A soft tyre on a toy's wheel is held on its inner side by the hub; this ring holds the outer side and frames the wheel's cap. Heights count outward from the tyre's outer face. The tyre runs from radius 30.1 to 33 mm, is 4.2 mm wide and has grooves 0.45 mm deep in its tread; a notch 3.7 mm wide cuts it from radius 31.2 mm outward. The hub's ring, radius 28.7 to 30.1 mm, ends level with the tyre's face and has a slot 3.7 mm wide and 1.9 mm deep in line with that notch. The cap, 29.7 mm in radius, is drawn inward onto this part at height 1.8 mm, just as its screw bosses stop on the hub's posts, and its visible edge lies at 3.1 mm. Drive torque reaches 0.14 N m. Production is 200,000 a year, for indoor floors.

The cap already pulls inward, so the ring needs no fixing of its own. It only has to hold the tyre's side and stop the tyre from creeping round. The cap's force ends in the hub's posts and ring: that ring is level with the tyre's face, so the soft tyre is held without squeeze, and the key, not friction, must keep it from creeping.

Its flange reaches a radius of 32.4 mm, which covers the tyre's side but stays below the bottoms of the tread grooves, so only the tyre touches the floor. A ledge at 1.8 mm carries the cap, with 0.15 mm of play round it, and the outside curves up to the cap's edge.

A thin collar dips 1.7 mm into the hub's ring and centres the part with 0.15 mm of play. At one place a lug 3.5 mm wide enters the hub's slot, and a key of the same width reaches 2.5 mm into the tyre's notch. If the tyre tries to slip, 0.14 N m puts only some 4.4 N on the key.

Moulded ABS is stiff enough to hold the tyre's side evenly. The parting lies at the tyre's face, where any flash is hidden.

The part in CadQuery (millimetres):

```python
"""Wheel rim."""

import cadquery as cq

FLANGE_R = 32.3
CAP_R = 29.7
TREAD = (2.7, 6.9)
CAP_SEAT = 8.7
CAP_EDGE = 10
KEY_WIDTH = 3.5
KEY_R = 31.2
SEAT_R = 30.1
SEAT_INSIDE = SEAT_R - 1.4

inside, seat, edge = SEAT_INSIDE - 1.4, CAP_SEAT - TREAD[1], CAP_EDGE - TREAD[1]
rim = (
    cq.Workplane("XZ")
    .moveTo(FLANGE_R + 0.1, 0)
    .radiusArc((CAP_R + 0.55, edge - 0.2), -5)
    .lineTo(CAP_R + 0.15, edge - 0.2)
    .lineTo(CAP_R + 0.15, seat)
    .lineTo(inside + 0.1, seat)
    .lineTo(inside, 0)
    .lineTo(inside + 0.05, -1.7)
    .lineTo(SEAT_INSIDE - 0.45, -1.7)
    .lineTo(SEAT_INSIDE - 0.15, -1.4)
    .lineTo(SEAT_INSIDE - 0.15, 0)
    .close()
    .revolve(360, (0, 0, 0), (0, 1, 0))
)

# the key in the tyre's notch; the lug in the hub's slot follows
key = cq.Workplane("XY").center(KEY_R + 0.55, 0).rect(0.95, KEY_WIDTH).extrude(-2.5)
lug = cq.Workplane("XY").center(SEAT_INSIDE + 0.4, 0).rect(1.6, KEY_WIDTH).extrude(-1.7)

result = rim.union(key).union(lug)
```
